- Carries a robot's neck and head and turns them 90 degrees each way. Datum: top of the upper bearing's inner ring, z up, mm.
- Two bearings, bore 30, inner ring 34.2 outside, with spacers: z 0 to −41.9.
- Below them: spacer 5, pulley 19.7 (set screw), stop flag 3.04, nut M30 × 1.5, 7 high. Pulley and flag must not slip.
- A fixed cover with screw heads reaches z 7.6; its hole is 40 across.
- On top: two yoke cheeks, inner faces at x ±31, each 7.94 × 44, threaded M4 at (±35,±13). They must be centred.
- The neck's 2.5 floor hangs underneath on M4 screws at (±14,±38), heads 2.2 high. The neck is 110 wide inside.
- A cable loom 14 thick runs through the middle.
- Load: 200 N sideways at z 204.
- Indoors; 200 a year.

The shove gives 200 × 204 = 40,800 N mm at the upper bearing. A shank of 30 with a bore of 20 has a section modulus of 2,127 mm³, so it sees 19 MPa. Aluminium 6061-T6 is ample, and the bore passes the loom with room to feed plugs. I turn it from bar in one piece, so that shank and flange run true.

The shoulder is 33.5 across, so it touches only the inner ring. It lifts the flange 14.5 mm, which leaves 2.2 mm between the neck's screw heads and those of the cover.

The flange is 96 across and 10 thick. Milled steps, 2 deep, leave a centre land 61.9 wide, and the cheeks locate on it with 0.05 mm each side. A flat on the lowest 33 mm drives pulley and flag. The shank is 80 long and ends in 11 mm of M30 × 1.5 thread, which starts just above the flag's lower face so that the nut can clamp the stack.

The model, in CadQuery:

```python
"""Pan spindle. Hollow for the head's cables. z = 0 bears on the upper bearing; the flat drives pulley and flag; the end is M30 x 1.5."""

import cadquery as cq

CLEAR = {3: 3.4, 4: 4.5, 5: 5.5, 6: 6.6, 8: 9}  # clearance holes, ISO 273 medium
PLATE = 7.94
PAN_BORE = 30
SPINDLE_L = 80
SPINDLE_BORE = 20
SPINDLE_SHOULDER = 33.5
SPINDLE_RISE = 14.5
SPINDLE_FLAT = 13.8
SPINDLE_FLAT_L = 33
FLANGE_D, FLANGE_T, FLANGE_STEP = 96, 10, 2
NECK_SCREW = (14, 38)
CHEEK_X = 31
CHEEK_SCREW_Y = 13
STEP_X = CHEEK_X - 0.05


def four(x, y):
    return [(-x, -y), (x, -y), (-x, y), (x, y)]


SIDES = [1, -1]  # the robot's left (+x), then its right

top = SPINDLE_RISE + FLANGE_T
spindle = (
    cq.Workplane("XY")
    .circle(PAN_BORE / 2 - 0.005)
    .extrude(-SPINDLE_L)
    .faces("<Z")
    .edges()
    .chamfer(1)
    .faces(">Z")
    .workplane(origin=(0, 0, 0))
    .circle(SPINDLE_SHOULDER / 2)
    .extrude(SPINDLE_RISE)
    .faces(">Z")
    .workplane(origin=(0, 0, 0))
    .circle(FLANGE_D / 2)
    .extrude(FLANGE_T)
    .faces(">Z")
    .workplane(origin=(0, 0, 0))
    .cskHole(SPINDLE_BORE, SPINDLE_BORE + 2, 90)
)

flat = cq.Workplane(origin=(0, SPINDLE_FLAT, -SPINDLE_L)).box(
    PAN_BORE, 5, SPINDLE_FLAT_L, centered=(True, False, False)
)
steps = (  # these steps centre the yoke
    cq.Workplane(origin=(0, 0, top))
    .pushPoints([(side * (STEP_X + FLANGE_D / 2), 0) for side in SIDES])
    .rect(FLANGE_D, FLANGE_D)
    .extrude(-FLANGE_STEP)
)
spindle = spindle.cut(flat).cut(steps)

for d, points in ((CLEAR[4], four(CHEEK_X + PLATE / 2, CHEEK_SCREW_Y)), (4, four(*NECK_SCREW))):
    holes = cq.Workplane(origin=(0, 0, top)).pushPoints(points).circle(d / 2).extrude(-FLANGE_T)
    spindle = spindle.cut(holes)

result = spindle
```
